On the tail of each steady-rest arm a small roller, 20 mm across, is pulled sideways with up to 8.7 kN when the rest opens, and this part carries it. The tail's wall is 6.4 mm thick with a 12 mm hole, and a large roller turns right behind it; the small roller has a 14.05 mm bore that widens to 16.4 mm for its last 1.1 mm, and lies from 0.1 to 4.6 mm off the wall. A moving plate passes 4.9 mm from the wall; its ridge, which pulls the roller, reaches to 0.3 mm from the wall. It is oiled only by what runs off nearby parts, and 400 are needed a year.

There is no room for a nut or a clip on either side, so the pin is pressed in and holds the roller with its own head.

The shank is 12.02 mm, 0.02 mm over the hole, and 6.2 mm long. It stops 0.2 mm short of the wall's inner face and stays out of the large roller's way. A 14 mm journal forms the shoulder against the wall. Its head, 16 x 1 mm, sinks into the roller's recess and ends flush with the roller, 0.3 mm from the moving plate.

The ridge touches the roller from 0.3 to 4.6 mm off the wall, so its pull sits 2.45 mm out. At the wall, 8.7 kN bends the shank with 8,700 x 2.45/170 = 125 MPa. The journal bears 8,700/(14 x 3.4) = 183 MPa on average, and more toward its head, with little oil, so I turn it from 16MnCr5, case-harden it and grind it.

The model, in build123d:

```python
"""Return pin. Its journal stands on z = 0."""

from build123d import *

LEAD_IN = 0.5
RETURN_PIN_D, RETURN_SHANK_D, RETURN_SHANK_L, RETURN_PRESS = 14, 12, 6.2, 0.02
RETURN_PIN_H = 4.6
RETURN_HEAD_D = 16
RETURN_HEAD_T = 1


def revolved(*profile):
    """A round body from (diameter, z) corners."""
    with BuildSketch(Plane.XZ) as section:
        with BuildLine():
            Polyline([(d / 2, z) for d, z in profile], close=True)
        make_face()
    revolve(section.sketch, Axis.Z)


RETURN_NECK = RETURN_PIN_H - RETURN_HEAD_T

d = RETURN_SHANK_D + RETURN_PRESS
with BuildPart() as pin:
    revolved((0, RETURN_PIN_H), (RETURN_HEAD_D, RETURN_PIN_H), (RETURN_HEAD_D, RETURN_NECK), (RETURN_PIN_D, RETURN_NECK), (RETURN_PIN_D, 0), (d, 0),
             (d, LEAD_IN - RETURN_SHANK_L), (d - 1, -RETURN_SHANK_L), (0, -RETURN_SHANK_L))

result = pin.part
```
